- Closes the round service opening in the upper end of a robot's arm, over the reducer's screws and a grease plug.
- The opening has a recess Ø103 and 4.76 deep, with a Ø83 pocket below it.
- Four M3 threads lie in the ledge, on a 92 circle.
- The outside must end flush, with no screw heads standing out.
- It is bedded on liquid gasket and must still come off for greasing without damage to the paint round it.
- No load but its own weight and an occasional knock; coolant splash. The reducer behind has its own seal.
- Needed: 300 a year.

A flat disc is enough. Plate of 4.76 mm fills the recess exactly, so the blank needs no facing; 5052 sheet resists coolant and is light. The disc is laser-cut at Ø102, which leaves 0.5 mm all round for paint and gasket. The four M3 holes are then drilled and countersunk, as the heads must end flush. Their countersinks keep 1.6 mm of metal to the rim.

Flush and glued down, the disc offers no edge to grip. An M8 thread, 31 mm from the centre, takes a screw that draws it out. It lies over the pocket, so the screw has room behind the plate.

A plain Ø8 hole for a hook would draw the disc as well, but would let splash into the pocket. The reducer is sealed separately, but the screw heads in there would get wet, and they are steel and hold the reducer to the arm. The hole is therefore drilled 6.8 and tapped M8 through, and closed with an M8 × 8 set screw in sealant, flush outside; its inner end stands 3.2 mm into the pocket. For greasing, a longer M8 screw takes its place and draws the disc.

CAD program (OpenSCAD, mm):

```openscad
// Head cap.

$fn = 360;

eps = 0.01;

M = 3;
CLEARANCE = 3.4;
COUNTERSINK = 2.24;  // ISO 10642: head to thread
PLATE = 4.76;
HEAD_CAP_D = 102;
HEAD_CAP_SCREWS_D = 92;
CAP_THREAD_AT = 31;  // from the centre, at 45 degrees
CAP_TAP_DRILL = 6.8;  // M8 through, drawn as drilled: a set screw closes it, and a longer screw draws the head cap


// A countersunk hole for a screw, down from the face that its head is flush with.
module cleared(grip) {
    r = CLEARANCE / 2;
    sink = COUNTERSINK * M / 2;
    rotate_extrude()
        polygon([
            [0, eps], [sink, eps], [sink, 0], [r, r - sink],
            [r, -grip - eps], [0, -grip - eps]
        ]);
}


module round_plate(d, grip) {
    difference() {
        cylinder(d = d, h = grip);
        for (k = [0:3])
            rotate([0, 0, 45 + 90 * k])
                translate([HEAD_CAP_SCREWS_D / 2, 0, grip])
                    cleared(grip);
    }
}


difference() {
    round_plate(HEAD_CAP_D, PLATE);
    rotate([0, 0, 45])
        translate([CAP_THREAD_AT, 0, -eps])
            cylinder(d = CAP_TAP_DRILL, h = PLATE + 2 * eps);
}
```
